- Holds the axle of the thumb lever that locks a telescoping leg.
- Datum: the axle, a 4 mm rivet lying across the leg, 9 mm off the face of a 25.4 mm square steel tube and gripping 25.4 mm.
- The lever is a U, 21.6 mm wide, which turns on the axle. After 13 degrees its heel must strike something solid between axle and tube, under a thumb's 100 N.
- A spring round the axle has a leg that reaches 22 mm up and presses toward the tube with about 25 N.
- Opposite the axle the tube has an 8.3 mm hole, which a welding-jig pin uses and which must stay open.
- Above, an 18 mm wide brace turns on a stud 42.5 mm from the axle, 3 mm off the tube's face. At this pivot it stays 33 mm from the axle when hooked or laid up along the leg; swung right over, it ends against this part. Its other end hooks over a like stud on the next leg, which has the same part, and comes to 31 mm from the axle there. Below, the tube ends after 18 mm.
- The locked leg puts 475 N on the axle, along the tube; 710 N for proof.
- 200,000 a year.

Two ears and a back make a small channel, as wide as the tube so that it can be welded along its edges. In 1.52 mm S235 there is 22.4 mm between the ears, enough for the lever and the paint on both.

Each ear takes half of 710 N on a 4 mm rivet: 355 / (4 × 1.52) = 58 MPa. So thin sheet is enough, with the ear rounded to 6 mm about the axle and a 4.4 mm hole that still turns after coating.

The back runs 29 mm up, which gives the spring's leg a wall to lie on and stays 4 mm short of the brace at its pivot when that is hooked or laid along the leg, and 2 mm short of its hooked end on the next leg. Swung right over, the brace meets the top corner of an ear, which stands 4.5 mm off the tube, and stops there. It runs 11 mm down, inside the tube's end. The lever's heel strikes this back too. Away from the axle the ears taper to 4.5 mm, out of the thumb's way.

An 8.3 mm hole in the back lies over the tube's, so one jig pin sets both. It comes from a progressive die and is coated with the leg.

The model, in FreeCAD:

```python
"""Lever mount. Origin on the axle; x points away from the tube."""

from math import acos, atan2, cos, hypot, sin

import FreeCAD as App
import Part
from FreeCAD import Vector

M8_CLOSE = 8.3
TUBE = 25.4
MOUNT_T, MOUNT_R = 1.52, 1.25
MOUNT_UP, MOUNT_DOWN, MOUNT_EYE, MOUNT_TOE = 29, 11, 6, 4.5
AXLE_OUT = 9
AXLE_HOLE = 4.4


def rounded_box(x, depth, width, height, r):
    """A box from x toward +x, centred on y, with its upright edges at x rounded."""
    box = Part.makeBox(depth, width, height, Vector(x, -width / 2, 0))
    edges = [
        e for e in box.Edges
        if e.BoundBox.XMax < x + 0.01 and e.BoundBox.YLength < 0.01
    ]
    return box.makeFillet(r, edges)


def channel(width, depth, height, t, r):
    """A U channel standing on the xy plane, its back on the y axis and its legs toward +x."""
    outside = rounded_box(0, depth, width, height, r + t)
    inside = rounded_box(t, depth - t, width - 2 * t, height, r)
    return outside.cut(inside)


def tangent(point, r, side):
    """Where a line from the point touches the circle of radius r about the origin."""
    angle = atan2(point[1], point[0]) + side * acos(r / hypot(*point))
    return r * cos(angle), r * sin(angle)


def mount_ear():
    """Side view of the lever mount: outward from the tube, and up, about the axle."""
    top, bottom = (MOUNT_TOE - AXLE_OUT, MOUNT_UP), (MOUNT_TOE - AXLE_OUT, -MOUNT_DOWN)
    points = [
        Vector(x, 0, z)
        for x, z in (
            tangent(top, MOUNT_EYE, -1),
            top,
            (-AXLE_OUT, MOUNT_UP),
            (-AXLE_OUT, -MOUNT_DOWN),
            bottom,
            tangent(bottom, MOUNT_EYE, 1),
        )
    ]
    eye = Part.Arc(points[-1], Vector(MOUNT_EYE, 0, 0), points[0]).toShape()
    return Part.Face(Part.Wire(Part.makePolygon(points).Edges + [eye]))


mount = channel(TUBE, AXLE_OUT + MOUNT_EYE, MOUNT_UP + MOUNT_DOWN, MOUNT_T, MOUNT_R)
mount = mount.translated(Vector(-AXLE_OUT, 0, -MOUNT_DOWN))
ear = mount_ear().translated(Vector(0, -TUBE, 0)).extrude(Vector(0, 2 * TUBE, 0))
mount = mount.common(ear)
axle_hole = Part.makeCylinder(AXLE_HOLE / 2, 2 * TUBE, Vector(0, -TUBE, 0), Vector(0, 1, 0))
mount = mount.cut(axle_hole)
# lies over the tube's hole, where a pin of the welding jig sets it
pin_hole = Part.makeCylinder(M8_CLOSE / 2, 2 * AXLE_OUT, Vector(0, 0, 0), Vector(-1, 0, 0))
mount = mount.cut(pin_hole)

result = mount.removeSplitter()
Part.show(result)
```
